To the right of the central tablet on an oak sideboard's crest, a carved scroll should lead the eye down towards the end of the shelf. Measured from the tablet's end and the shelf's top, there is 308 mm to the shelf's end, and a cornice overhangs the first 20 mm at a height of 118. The shelf has 8 mm bores at 50 and 200 mm, 13 mm forward of the crest's back. A turned rosette 48 mm across sits on the scroll at 50 mm out and 53 up, and a small button 18 mm across at 254 out and 44 up; each has an 8 mm peg 5 mm long. It carries nothing but gets dusted and knocked. The yearly need is 60.

Sawn and carved by hand this would be slow, so it is routed from one 30 mm oak board, taken down to 22 above the foot: outline, relief and peg holes from the front, and dowel holes from below.

The outline is 283 mm long and 107 high. It rises round the rosette, stays more than 20 mm below the cornice where that overhangs, then sweeps down to a small volute round the button. The foot ends 25 mm short of the shelf's end.

The relief is 2 mm deep with no undercuts. A 3.2 mm vein follows the upper edge, a sunk ring frames the rosette, and leaves stand in a sunk ground beside it. The peg holes are 6 mm deep, so the ornaments seat flat.

Along the foot a small moulding stands 8 mm proud. It thickens the board where two dowels, in holes 16 mm deep, hold the scroll to the shelf and take the knocks.

The part in CadQuery (millimetres):

```python
"""Scroll right."""

import cadquery as cq

DOWEL_D = 8
DOWEL_HOLE = 16
PEG_L = 5
CARVE = 2
VEIN = 3.2
TABLET_H = 118
SCROLL_T = 22
CREST_BASE = [(22, 0), (14, 4, -12), (14, 5.5), (8, 8, 9), (0, 8)]
CREST_PIN = 13
SCROLL_PINS = (50, 200)
SCROLL = [(0, 0), (283, 0), (283, 8), (273, 30, -32), (273, 44), (254, 63, 19), (236, 50, 19), (224, 41, -12), (142, 69, -170),
          (90, 98, 600), (57, 107, 65), (0, 53, 55)]
SCROLL_VEINS = [[(9, 58), (57, 99, -48), (86, 91, -57), (138, 62, -600), (224, 32, 178), (250, 29, 140), (267, 44, 15), (254, 57, 13)]]
SPANDREL = [(56, 26), (176, 26), (176, 30, 2), (126, 49, -190), (72, 77, 500), (56, 79)]
LEAVES = [(91, 52, 24, -50), (91, 35, 22, 15), (111, 41, 20, -65), (131, 35, 22, -25)]
ROSETTE_AT, EYE_AT = (50, 53), (254, 44)
ROSETTE = [(24, 0), (24, 3), (22, 5, 2), (19, 5), (4, 9, 32), (0, 12, 4.2)]


def line(plane, points):
    path = plane.moveTo(*points[0][:2])
    for x, y, *r in points[1:]:
        path = path.radiusArc((x, y), -r[0]) if r else path.lineTo(x, y)
    return path


def face_at(z):
    return cq.Workplane("XY", origin=(0, 0, z))


def crest_base(face, length):
    """The base's section (y, z) run along X."""
    section = [(0, face), *[(y, face + z, *r) for y, z, *r in CREST_BASE]]
    return line(cq.Workplane("YZ"), section).close().extrude(length)


floor = SCROLL_T - CARVE
depth = CARVE + 20

ground = (
    line(face_at(floor), SPANDREL).close().extrude(depth)
    .union(face_at(floor).center(*ROSETTE_AT).circle(ROSETTE[0][0] + 5).extrude(depth))
    .cut(face_at(floor).center(*ROSETTE_AT).circle(ROSETTE[0][0] + 1).extrude(depth))
)
for x, y, length, angle in LEAVES:
    leaf = (
        cq.Workplane("XY", origin=(x, y, floor))
        .transformed(rotate=(0, 0, angle))
        .moveTo(-length / 2, 0)
        .radiusArc((length / 2, 0), -length * 0.7)
        .radiusArc((-length / 2, 0), -length * 0.7)
        .close()
        .extrude(depth)
    )
    ground = ground.cut(leaf)
for vein in SCROLL_VEINS:
    ground = ground.union(line(face_at(floor), vein).offset2D(VEIN / 2).extrude(depth))

peg_holes = face_at(SCROLL_T).pushPoints([ROSETTE_AT, EYE_AT]).circle(DOWEL_D / 2).extrude(-(PEG_L + 1))
dowel_holes = (
    cq.Workplane("XZ")
    .pushPoints([(x, CREST_PIN) for x in SCROLL_PINS])
    .circle(DOWEL_D / 2)
    .extrude(-DOWEL_HOLE)
)

result = (
    cq.Workplane("XY")
    .box(2 * SCROLL[1][0], TABLET_H, SCROLL_T, centered=(True, False, False))
    .union(crest_base(SCROLL_T, SCROLL[1][0]))
    .intersect(line(face_at(0), SCROLL).close().extrude(2 * SCROLL_T))
    .cut(ground)
    .cut(peg_holes)
    .cut(dowel_holes)
)
```
